- Job: holds keys or a bag on the outside of a hall cabinet.
- Datum: the panel's outer face, at the underside of the hook.
- Panel: 15 mm painted MDF with two 2.5 mm pilot holes, 12 mm deep, at 22 and 42 mm up.
- Screws: countersunk, 3.5 × 15, driven straight in with a screwdriver once the hook is in place. They must not go deeper than the pilots.
- Load: 30 N hanging anywhere along the hook. A strap must not slide off when the cabinet is knocked.
- People brush past, so no sharp corners. Bright finish that stands wet coats.
- 20,000 a year, two to a cabinet.

A square J bent from flat strip needs no welding, and at this volume a progressive die pays. Stainless 304 stays bright without plating; it is tumbled to take off the edges, then polished.

The strip is 14 × 3.04 mm. With 30 N against the tip, 22.4 mm out from the middle of the back strip, the moment is 673 Nmm. Even if the countersink's full 7 mm is taken out of the width, that is about 62 MPa, well under the yield point.

The hook is 51 mm high and stands 27 mm out, with a tip 17 mm high to keep a strap on. The lower screw head starts 18.5 mm up, so the screwdriver passes over the tip. The strip's thickness leaves 12 mm of screw in the board. The inside bend radius is 3.2 mm, just over the thickness, and both ends are fully rounded.

The part in CadQuery (millimetres):

```python
"""Hook. The back lies on x = 0, the arm on z = 0."""

import cadquery as cq

HOOK_W, HOOK_T, HOOK_R = 14, 3.04, 3.2
HOOK_H, HOOK_OUT, HOOK_TIP = 51, 27, 17
HOOK_HOLES, HOOK_HOLE, HOOK_SINK = (22, 42), 4, 7

back, tip = -HOOK_T / 2, HOOK_T / 2 - HOOK_OUT
ends = (back, HOOK_H - HOOK_W / 2), (tip, HOOK_TIP - HOOK_W / 2)

part = (
    cq.Workplane("XZ")
    .polyline(
        [
            (0, 0),
            (0, ends[0][1]),
            (-HOOK_T, ends[0][1]),
            (-HOOK_T, HOOK_T),
            (HOOK_T - HOOK_OUT, HOOK_T),
            (HOOK_T - HOOK_OUT, ends[1][1]),
            (-HOOK_OUT, ends[1][1]),
            (-HOOK_OUT, 0),
        ]
    )
    .close()
    .extrude(HOOK_W / 2, both=True)
)
part = part.edges("|Y").edges("<<Z[-2]").fillet(HOOK_R)  # inside of the bends
part = part.edges("|Y").edges("<Z").fillet(HOOK_R + HOOK_T)  # outside of the bends

for x, z in ends:  # round ends
    part = part.union(
        cq.Workplane("YZ", origin=(x, 0, z))
        .moveTo(-HOOK_W / 2, 0)
        .threePointArc((0, HOOK_W / 2), (HOOK_W / 2, 0))
        .close()
        .extrude(HOOK_T / 2, both=True)
    )

result = (
    part.copyWorkplane(cq.Workplane("ZY", origin=(-HOOK_T, 0, 0)))
    .pushPoints([(z, 0) for z in HOOK_HOLES])
    .cskHole(HOOK_HOLE, HOOK_SINK, 90)
)
```
